Each end of a robot's cabinet has a service door with a signal light on it, visible across a room.

The cabinet's opening is 381.6 mm wide and reaches from 384 to 821 mm above the ground. Measured from its centre line and from the ground, the door takes:

- a signal light of 0.3 kg, with two M4 threads at heights 654 and 774 on the centre line, and its cable leaving at 714;
- two surface hinges on the left, heights 426 and 772, with M3 screws 182 mm from the centre line, ±9 mm;
- a quarter-turn lock at 152 mm to the right, height 602: Ø19, flats 16 apart.

A frame behind the opening stops the door flush with the skin. People may lean on it. Yearly need: 80.

A door that closes on a frame all round needs little stiffness of its own. One laser cut from 2 mm DC01 makes it, with no bends.

At 378.4 x 435 mm it leaves 1.6 mm on each side and 1 mm above and below. R2 corners take off the sharp points. Door and light weigh about 2.9 kg. With hinges 346 mm apart, the upper one is pulled with 2.9 x 9.81 x 190 / 346 = 16 N.

The light's screws pass through Ø4.5 holes from behind, so none show outside. Between them a Ø10 hole leaves room for a rubber sleeve round the cable. Flats in the lock's hole, 16.2 mm apart, keep its body from turning. The same door fits both ends of the cabinet.

The model, in FreeCAD:

```python
"""Side door."""

import FreeCAD as App
import Part
from FreeCAD import Vector

CLEAR = {2: 2.4, 2.5: 2.9, 3: 3.4, 4: 4.5, 5: 5.5, 6: 6.6, 8: 9, 10: 11}  # ISO 273, medium


def grid(xs, ys):
    return [(x, y) for x in xs for y in ys]


def both(size):
    return -size, size


SHEET = 2
SEAM, DOOR_R = 0.8, 2
CABLE_HOLE = 10
SIDE_HALF = 190
SIDE_DOOR_Z = 385
SIDE_DOOR_TOP = 820
SIDE_HINGE_Z = (426, 772)
SIDE_LOCK = (152, 602)
DOOR_HINGE_SPOTS = grid([8], both(9))
LOCK_D = 19
TOWER_Z = 714
TOWER_SPOTS = grid([0], both(60))


def pierce(spots, d):
    """Round holes through the sheet."""
    return [Part.makeCylinder(d / 2, SHEET + 2, Vector(x, y, -SHEET - 1)) for x, y in spots]


def between(x0, x1, y0, y1):
    return Part.makeBox(x1 - x0, y1 - y0, SHEET, Vector(x0, y0, -SHEET))


def moved(spots, by):
    return [(x + by[0], y + by[1]) for x, y in spots]


def hinge_spots(seam, heights, side):
    """Screws of the fixed leaves (side -1) or of the door's leaves (side 1)."""
    return [(seam + side * u, z + v) for z in heights for u, v in DOOR_HINGE_SPOTS]


def lock_hole(at):
    """A round hole with two flats keeps the lock from turning."""
    x, y = at
    width = LOCK_D - 2.8
    hole = Part.makeCylinder(LOCK_D / 2 + 0.1, SHEET + 2, Vector(x, y, -SHEET - 1))
    flats = Part.makeBox(width, 2 * LOCK_D, SHEET + 4, Vector(x - width / 2, y - LOCK_D, -SHEET - 2))
    return hole.common(flats)


door = between(*both(SIDE_HALF - SEAM), SIDE_DOOR_Z, SIDE_DOOR_TOP)
corners = [e for e in door.Edges if e.BoundBox.ZLength > SHEET / 2]
door = door.makeFillet(DOOR_R, corners)

holes = pierce(moved(TOWER_SPOTS, (0, TOWER_Z)), CLEAR[4])
holes += pierce([(0, TOWER_Z)], CABLE_HOLE)
holes += pierce(hinge_spots(-SIDE_HALF, SIDE_HINGE_Z, 1), CLEAR[3])
holes.append(lock_hole(SIDE_LOCK))

result = door.cut(holes)
Part.show(result)
```
